When no conduit enters from above, something has to shut the round opening in the top of an outdoor electrical panel, and come off again with a spanner.

The opening is 63 mm across, in a raised rim 4.4 mm high, 67 across its crest and 76 at its foot. From the opening's axis, four M5 threads lie on a 68 mm square. Each carries a spacer 8 mm across whose top is also 4.4 mm above the flat roof. The screws have hexagon heads, 8 mm across flats.

The roof's rear edge is 46 mm behind the axis, and nothing may overhang it. Rain runs over the roof all year, with frost and sun. We need 60,000 a year.

Water has to be made to climb the rim, so this is a shallow lid whose skirt runs right down to the roof around it. At 60,000 a year I draw it from 1.2 mm galvanised steel and paint it.

It is 87 mm square. Inside, that leaves 84.6 mm, so the wall clears each spacer by about 4 mm; outside, it stops 43.5 mm behind the axis, within the 46. The inside is 4.4 mm deep, so the top rests on rim and spacers together and the screws don't dish it.

The corners have a 10 mm radius so that the sheet draws round them without tearing. The top edge is rounded 3.6 mm. That leaves the top flat out to 39.9 mm from the middle, and the screw heads reach only 38.6. The four 5.5 mm holes are pierced after drawing, so the draw can't pull them out of place.

The model, in build123d:

```python
"""Hub cap."""

from build123d import *

HUB_PITCH = 68
RIM_H = 4.4
CAP_W, CAP_R, CAP_T = 87, 10, 1.2


def cap_form(inset):
    """The cap's outside, or with an inset its inside."""
    with BuildPart() as form:
        with BuildSketch():
            RectangleRounded(CAP_W - 2 * inset, CAP_W - 2 * inset, CAP_R - inset)
        extrude(amount=RIM_H + CAP_T - inset)
        fillet(form.edges().group_by(Axis.Z)[-1], 3 * CAP_T - inset)
    return form.part


with BuildPart() as cap:
    add(cap_form(0))
    add(cap_form(CAP_T), mode=Mode.SUBTRACT)
    with GridLocations(HUB_PITCH, HUB_PITCH, 2, 2):
        Hole(2.75)

result = cap.part
```
